When one track of a crawler climbs a kerb, its cross beams are twisted by something like 160 N m, and their open ends tend to lozenge. This piece keeps an end square: the beam is a rectangular tube, 60 × 30 mm outside, with 3 mm walls and 3 mm radii in its inner corners, and nothing may stand out beyond its end, because one beam stops 2 mm from the next part. Rain and washing water that get in through screw holes must be able to run out again, and a year's machines take 1,200 of these.

To hold a tube square, a stiff diaphragm near its end is enough, and a flat plate does that with no forming. It is laser cut from 6 mm S235, twice the tube's wall, in a steel that welds readily.

The bore is nominally 54 × 24 mm, and the plate 52 × 22 mm. Its 2 mm of play allows for the tube's tolerances: structural tube may be 0.3 mm thicker in each wall and 0.5 to 0.6 mm smaller outside, so a bore can come out at 52.8 × 22.9 mm, and the tube's own weld seam stands up inside it. With only 0.4 mm of play, the plate would be up to 0.8 mm too large for such a bore. At 52 × 22 mm it goes in, once any seam still in its way is ground off, and when centred it leaves about 1 mm a side, which the weld bridges. It is set 3 mm inside the end, so the weld has a corner to lie in and nothing stands proud.

The corners are cut off by 5 mm. That clears the tube's 3 mm inner radii and leaves a small opening in each corner, so water drains whichever way up the beam is fitted. The long edges stay whole for the weld, and it is these that stop the walls from leaning.

The part in FreeCAD (millimetres):

```python
"""Beam plug."""

import FreeCAD as App
import Part
from FreeCAD import Vector

BEAM_W = 60
BEAM_H = 30
BEAM_WALL = 3
PLUG_T = 6
PLUG_PLAY = 2  # the tube's tolerances can take 1.2 off its bore
PLUG_CORNER = 5


def make_beam_plug():
    """Welded into a beam's end, which it keeps square when the frame twists; its cut corners drain the beam."""
    x = (BEAM_W - 2 * BEAM_WALL - PLUG_PLAY) / 2
    y = (BEAM_H - 2 * BEAM_WALL - PLUG_PLAY) / 2
    c = PLUG_CORNER
    plate = Part.makePolygon([
        Vector(x, -y + c, 0),
        Vector(x, y - c, 0),
        Vector(x - c, y, 0),
        Vector(-x + c, y, 0),
        Vector(-x, y - c, 0),
        Vector(-x, -y + c, 0),
        Vector(-x + c, -y, 0),
        Vector(x - c, -y, 0),
        Vector(x, -y + c, 0),
    ])
    return Part.Face(plate).extrude(Vector(0, 0, PLUG_T))


result = make_beam_plug()
Part.show(result)
```
